A centrifuge rotor is drawn onto its tapered shaft by a nut that stays in the rotor. This part keeps the nut captive and gives it something to push against when undone, so that it jacks the rotor off the taper.

- Depths count from the rotor's top face, on the spindle axis.
- The aluminium rotor has a recess 28.8 mm wide and 2 deep, then an M24 x 1.5 thread down to 11, then a 22.5 mm bore to the nut's seat at 16.
- Clamped, the nut's 21 mm flange lies between 13 and 16, and its 14 mm body reaches up to 0. It must turn and rise freely.
- The nut then has 8.75 mm of M8 thread engaged. At least 5 mm must remain when jacking starts.
- Upward push: 3.1 kN, from 5 N m on the nut, 5 / (0.2 x 0.008).
- Steam at 121 °C; wiping with 70% ethanol.
- 2,000 a year.

Apart from two small holes everything here is round, so the ring is turned. 303 stainless cuts freely and stands the steam and ethanol.

The 14.5 mm bore clears the nut's body by 0.25 mm all round and covers its flange by 3.25 mm a side. The underside lies 10 mm down. The nut therefore rises 3 mm before it pushes, with 5.75 mm of thread still engaged.

A 28 mm flange, 2 mm thick, lands in the recess and sets that depth. Below it, a neck 21.6 mm across and 3 mm wide lies under the thread's root, so the threading tool can run out. About 4 mm of full thread takes the push: 3,100 / (0.5 x π x 22.5 x 4) = 22 MPa.

Undoing the nut drags the ring in the direction that unscrews it, so thread-locker secures it. Two 2 mm holes, 18 mm apart, take a pin spanner.

The model, in CadQuery:

```python
"""Retaining ring. Keeps the nut in the rotor; a pin spanner tightens it."""

import cadquery as cq

RING_THREAD = 24
RING_H = 10
RING_BORE = 14.5
RING_FLANGE = (28, 2)
RING_RELIEF = (21.6, 3)
SPANNER_HOLE = (2, 3)
SPANNER_HOLES = [(-9, 0), (9, 0)]


def turned(*corners):
    """A section (r, z) revolved about z."""
    return cq.Workplane("XZ").polyline(corners).close().revolve(360, (0, 0, 0), (0, 1, 0))


(d, h), (neck, w), r, bore = RING_FLANGE, RING_RELIEF, RING_THREAD / 2, RING_BORE / 2
ring = (
    turned((bore, 0), (d / 2, 0), (d / 2, -h), (neck / 2, -h), (neck / 2, -h - w), (r, -h - w), (r, 1 - RING_H), (r - 1, -RING_H), (bore, -RING_H))
    .faces(">Z")
    .workplane(origin=(0, 0, 0))
    .pushPoints(SPANNER_HOLES)
    .hole(*SPANNER_HOLE)
)

result = ring
```
